The lifting linkages of a scrubbing robot turn on cross pins, and one pin should serve all nine places. Sizes are from the pin's middle.

- It passes two 6 mm steel plates with 10.2 mm holes; their inner faces are 49 mm to each side, their outer faces 55 mm.
- In the hardest place an actuator's eye, 20 mm wide with a 10.1 mm bore, pulls at the middle with up to 1,000 N.
- In other places it runs in plastic bushes of 10 mm bore, some of them in place of those 10.2 mm holes.
- It goes in from one side, cannot work out, and comes out again for service with hand tools.
- End play: 2 mm at most in total.
- Detergent and dirty water reach it.
- 2,700 a year.

The eye's load decides the material. Half of 1,000 N acts over 47 mm, from the eye's quarter point to the middle of a plate: 23.5 Nm. A 10 mm pin has a section modulus of 98 mm³, so it sees 239 MPa. Mild steel S235 yields at 235 MPa. Quenched and tempered 420 stainless has at least twice the strength and withstands the detergent. Ground bar already has the surface and diameter the bushes need, so only the ends are turned.

Each end has a groove for a standard 8 mm retaining clip, 1.1 mm wide. The grooves lie outside the plates, where the pin no longer bends. Their inner edges are 111.6 mm apart over 110 mm of plates, which leaves 1.6 mm of play, or 1.8 mm with the clips' own. Beyond each groove stand 2 mm of full diameter and a 0.6 mm chamfer that leads the pin in. It is 119 mm long and the same at both ends.

The model, in FreeCAD:

```python
"""Pivot pin."""

import FreeCAD as App
import Part
from FreeCAD import Vector

LINK_T = 6
LINK_IN = 49
PIN_D = 10
END_PLAY = 0.8
CLIP_Y = LINK_IN + LINK_T + END_PLAY


def spin(profile):
    """Revolves an (r, z) outline about Z."""
    points = [Vector(r, 0, z) for r, z in profile]
    face = Part.Face(Part.makePolygon(points + points[:1]))
    return face.revolve(Vector(0, 0, 0), Vector(0, 0, 1), 360)


clip = CLIP_Y

half = [(PIN_D / 2, clip), (4, clip), (4, clip + 1.1), (PIN_D / 2, clip + 1.1), (PIN_D / 2, clip + 3.1), (PIN_D / 2 - 0.6, clip + 3.7), (0, clip + 3.7)]
pin = spin([(r, -z) for r, z in half[::-1]] + half)

result = pin
Part.show(result)
```
